Five hand levers work a toy robot arm through water, and each is two halves joined on its mid-plane; this is the right half, 250,000 a year. From the pivot on that plane, with x toward the handle and y up, it turns on a hollow boss tapering from 7.9 to 7.7 mm, inside a cheek whose floor lies 9.9 mm out. At x 16.8 it carries half of a 3.6 mm crank pin for a piston rod 3.2 mm thick, which pushes with up to 34 N. At 15 mm radius, 42° below x, 6 mm brake pads and their spring slide through a housing that must be 9 mm across, since posts on the cheek stop the swing against it. A tail 9 mm back, with a 3 mm end radius, meets other stops. The handle's socket is 4.4 mm high, 6 mm wide and runs from x 52 to 58.9, with a window for a barb in its lower wall, 3.5 mm wide, from x 57 to 58.7; a hand pushes there with 12 N. A 2.1 mm peg of the left half enters at (32.5, −1.2).

Splitting the lever on its mid-plane lets the piston rod be laid in sideways, with no separate crank pin. Each half is in ABS, injection moulded and parted at the seam.

The half is 4.2 mm deep, and 1.8 mm of that is cut away for the rod, so the pair forms a fork with 0.2 mm beside the rod on each side. The half pin grows from the fork's wall almost to the seam. It takes 17 N about 1 mm from its root: 17 × 1 / 4.6 = 4 MPa.

The hub and the brake housing stand out toward the cheek as tubes. The hub ends 0.2 mm short of the cheek's floor, and its bore clears the boss by about 0.3 mm. The pad hole tapers from 6.45 mm at its mouth to 6.2 mm at the seam, so the 6 mm pad slides freely. At the handle, half a tenon carries a barb on a prong that a slit sets free, so the handle snaps on. The arm behind it is cored from the seam to a 1.3 mm wall, and the core runs on beyond and below the fork as far as the brake housing. Left solid there, the half would be 4.2 mm thick, over three times that wall, and would sink on its outer face. Only behind the small raised pad is the wall 2.3 mm, about as thick as the fork's. A 4.4 mm boss stands in the core round the peg's hole, and a small second core relieves the corner between hub and housing.

CAD program (CadQuery, mm):

```python
"""Lever right."""

import math
import cadquery as cq

DRAFT = 0.7
PLAY = 0.2
LEAD_IN = 0.3
CENTRE = (0, 0)
PEG_D = 2.2
PEG_LENGTH = 2.5
PEG_BOSS_D = 4.4
WELL_D = 7.6
TAIL = 9
TAIL_R = 3
LEVER_HALF = 4.2
FORK_HALF = 1.8
CRANK = 16.8
CRANK_PIN_D = 3.6
TENON_FROM, TENON_TO, TENON_W, TENON_HALF, TENON_LEDGE, LEVER_PEG = 52, 58.6, 4.4, 3, 57.2, (32.5, -1.2)
CHEEK_FLOOR = 9.9
BRAKE_R = 15
BRAKE_ANGLE = -42
BRAKE_TUBE_D = 9
PAD_D = 6


def belt(wheels, z, inset=0):
    """A wire at height z, wrapped anticlockwise round circles (x, y, radius) or corners (x, y), and drawn in by inset."""
    wheels = [(cq.Vector(w[0], w[1], z), w[2] if len(w) > 2 else 0) for w in wheels]
    angles, ends, edges = [], [], []
    for (a, ra), (b, rb) in zip(wheels, wheels[1:] + wheels[:1]):
        angles.append(math.atan2((b - a).y, (b - a).x) - math.acos((ra - rb) / (b - a).Length))
    for k, (centre, radius) in enumerate(wheels):
        first, turn = angles[k - 1], (angles[k] - angles[k - 1]) % math.tau
        before, middle, after = [cq.Vector(math.cos(t), math.sin(t), 0) for t in (first, first + turn / 2, angles[k])]
        if radius:
            ends.append([centre + n * (radius - inset) for n in (before, middle, after)])
        else:
            ends.append([centre - (before + after) * (inset / (1 + before.dot(after)))] * 3)
    for k, (start, middle, end) in enumerate(ends):
        if wheels[k][1]:
            edges.append(cq.Edge.makeThreePointArc(start, middle, end))
        edges.append(cq.Edge.makeLine(end, ends[(k + 1) % len(ends)][0]))
    return cq.Wire.assembleEdges(edges)


def drafted(wheels, z0, z1):
    """A belt drawn from z0 to z1 with draft."""
    inset = abs(z1 - z0) * math.tan(math.radians(DRAFT))
    return cq.Workplane(obj=cq.Solid.makeLoft([belt(wheels, z0), belt(wheels, z1, inset)], True))


def block(x0, x1, y0, y1, z0, z1):
    return cq.Workplane("XY", origin=(x0, y0, z0)).rect(x1 - x0, y1 - y0, centered=False).extrude(z1 - z0)


def boss(d, at, z0, z1):
    """A round boss with draft, from z0 to z1."""
    height = abs(z1 - z0)
    tip = d / 2 - height * math.tan(math.radians(DRAFT))
    way = cq.Vector(0, 0, toward(z0, z1))
    return cq.Workplane(obj=cq.Solid.makeCone(d / 2, tip, height, cq.Vector(*at, z0), way))


def seat(d, at, z0, z1, draft=DRAFT):
    """A round seat with a lead-in at its mouth, to be cut."""
    way, slope = toward(z0, z1), math.tan(math.radians(draft))
    return (
        cq.Workplane("XZ", origin=(*at, 0))
        .polyline([
            (0, z0),
            (d / 2 + LEAD_IN, z0),
            (d / 2 - slope * LEAD_IN, z0 + way * LEAD_IN),
            (d / 2 - slope * abs(z1 - z0), z1),
            (0, z1),
        ])
        .close()
        .revolve(360, (0, 0), (0, 1))
    )


def polar(radius, angle, centre=(0, 0)):
    return centre[0] + radius * math.cos(math.radians(angle)), centre[1] + radius * math.sin(math.radians(angle))


def toward(a, b):
    return 1 if b > a else -1


brake, bore = polar(BRAKE_R, BRAKE_ANGLE), WELL_D + 0.6

lever = drafted(
    [(0, 0, 7), (*brake, BRAKE_TUBE_D / 2 + 0.4), (24.5, -7.6), (36, 7, 14), (TENON_FROM, -3.3), (TENON_FROM, 3.2), (27, 4.8), (22, 6.6)],
    0, -LEVER_HALF,
).faces("<Z").edges().fillet(1)

for stop in ((19.6, 22.4, 4, 9.4), (21.6, 24.4, -11, -5)):
    lever = lever.union(block(*stop, 0, -LEVER_HALF * 0.7).edges("|Z").fillet(0.5))

tail = (
    cq.Workplane("XY", origin=(-TAIL / 2, 0, -FORK_HALF))
    .slot2D(TAIL + 2 * TAIL_R, 2 * TAIL_R)
    .extrude(FORK_HALF - LEVER_HALF)
)
lever = lever.union(tail)

tenon = (
    cq.Workplane("YZ", origin=(TENON_FROM - 1, 0, 0))
    .rect(TENON_W - 0.05, 2 * TENON_HALF - 0.05)
    .extrude(TENON_TO - TENON_FROM + 1, taper=DRAFT)
    .faces(">X").edges().chamfer(0.3)
    .intersect(block(0, 70, -9, 9, 0, -9))
)
lever = lever.union(tenon)

# on a prong that a slit sets free
barb = (
    cq.Workplane("XY")
    .polyline([
        (TENON_LEDGE, -1.5),
        (TENON_LEDGE, -2.55),
        (TENON_LEDGE + 0.3, -2.55),
        (TENON_TO - 0.3, -2),
        (TENON_TO - 0.3, -1.5),
    ])
    .close()
    .extrude(-1.5)
)
lever = lever.union(barb).cut(block(TENON_FROM, TENON_TO + 1, -1, -0.1, 0, -TENON_HALF))

rib = drafted(
    [(24, -3.9, 0.5), (28.5, -3.9, 0.5), (28.5, -1.7, 0.5), (24, -1.7, 0.5)],
    -(LEVER_HALF - 1), -(LEVER_HALF + 1),
).faces("<Z").edges().chamfer(0.3)
lever = lever.union(rib)

brow = (
    cq.Workplane("XY")
    .polyline([(28.5, 3), (28.5, 5.6), (42, 6.4), (TENON_FROM - 0.5, 3.6), (TENON_FROM - 0.5, 2.5)])
    .close()
    .extrude(-FORK_HALF)
    .edges(cq.selectors.NearestToPointSelector((42, 6.4, -FORK_HALF / 2))).fillet(20)
    .faces("<Z").edges().chamfer(0.4)
)
lever = lever.union(brow).cut(block(30.5, 32.5, 3.6, 8, 0, -0.6))

fork = (
    cq.Workplane("XY")
    .polyline([(-9, -9), (4, -9), (11, -4.6), (22, -4.6), (28, 1), (28, 11), (-9, 11)])
    .close()
    .extrude(-FORK_HALF)
    .edges(cq.selectors.NearestToPointSelector((22, -4.6, -FORK_HALF / 2))).fillet(3)
)
lever = lever.cut(fork)

# One core from the brake housing to the tenon, and a small one between hub and housing, so that the outer face doesn't sink
for core in (
    [(15.8, -11.3), (24.1, -6.3), (36.3, -5.4), (45, -3.6), (50, -2.2), (50, 1.9), (36.3, 2.8), (29.3, 2.6), (29.3, 0.4), (22.5, -5.9), (13.7, -5.9), (15.8, -8.6)],
    [(4.8, -10.1), (6.6, -11.2), (6.6, -8.9)],
):
    lever = lever.cut(drafted(core, 0, -(LEVER_HALF - 1.3)))

crank_pin = (
    cq.Workplane("XY", origin=(CRANK, 0, -(FORK_HALF + 1)))
    .circle(CRANK_PIN_D / 2)
    .extrude(FORK_HALF + 1 - 0.1)
    .faces(">Z").edges().chamfer(0.3)
)

result = (
    lever
    .union(boss(PEG_BOSS_D, LEVER_PEG, -(LEVER_HALF - 1), 0))
    .union(crank_pin)
    .union(boss(bore + 3.2, CENTRE, -(LEVER_HALF - 1), -(CHEEK_FLOOR - PLAY)))
    .cut(seat(bore, CENTRE, -(CHEEK_FLOOR - PLAY), -FORK_HALF))
    .union(boss(BRAKE_TUBE_D, brake, -(LEVER_HALF - 1), -(CHEEK_FLOOR - 0.6)))
    .cut(seat(PAD_D + 0.45, brake, -(CHEEK_FLOOR - 0.6), 0))
    .cut(seat(PEG_D, LEVER_PEG, 0, -PEG_LENGTH - 0.3, draft=0))
)
```
